I need a piece that takes up the last gap in a bearing stack. The stack sits in a housing pocket on a 19.03 mm fixed shaft, and the gap between the last inner ring and the pocket's wall comes out anywhere from 2.9 to 3.8 mm.

Measured from the shaft's axis, the pocket has a flat roof 22 mm above, sides 19 mm away at the wall, and an open bottom 21 mm below. Roof and sides reach only 1.5 mm out from the wall. The piece goes in through the bottom before the shaft is there, and the shaft is then pushed through it. The inner ring's face is 30 mm across, and turning parts begin 1.5 mm beyond that face. The piece must not creep round. It carries 1.0 kN of thrust, in oil. Yearly need: 3,000.

The fitter picks the thickest shim that enters, so one blank is laser cut from C45 and ground in 15 thicknesses, 0.06 mm apart. The nominal one is 3.7 mm.

The outline does the locating. The lower half is round, with an 18 mm radius, which covers the ring's 30 mm face. The upper half is square, 36 mm wide, and ends 21.9 mm above the hole's centre. Pushed up against the pocket's roof, the shim puts its hole within 0.1 mm of the shaft's height; sideways the pocket leaves it 1 mm of play. The hole is 19.45 mm, 0.2 a side larger than the shaft, so the shaft's tapered end finds it.

The same flat top stops the shim turning, since its corners lie well outside the 22 mm to the roof. They're rounded by 2 mm. Both faces stay plain, as they only carry thrust.

CAD program (FreeCAD, mm):

```python
"""Selected shim."""

import FreeCAD as App
import Part
from FreeCAD import Vector

IDLER_Z = 21
CHEEK_H = 43
IDLER_D = 19.05
PICKED_SHIM_T = 3.7
SHIM_R = 18
SHIM_TOP = CHEEK_H - IDLER_Z - 0.1
thickness = PICKED_SHIM_T

arc = Part.Arc(Vector(-SHIM_R, 0, 0), Vector(0, -SHIM_R, 0), Vector(SHIM_R, 0, 0))
sides = Part.makePolygon([
    Vector(SHIM_R, 0, 0),
    Vector(SHIM_R, SHIM_TOP, 0),
    Vector(-SHIM_R, SHIM_TOP, 0),
    Vector(-SHIM_R, 0, 0),
])
profile = Part.Wire([arc.toShape()] + sides.Edges)
shim = Part.Face(profile).extrude(Vector(0, 0, thickness))

corners = [
    e for e in shim.Edges
    if e.BoundBox.YMin > SHIM_TOP - 0.01 and e.BoundBox.XLength < 0.01
]
shim = shim.makeFillet(2, corners)

result = shim.cut(Part.makeCylinder((IDLER_D + 2 * 0.2) / 2, thickness))
Part.show(result)
```
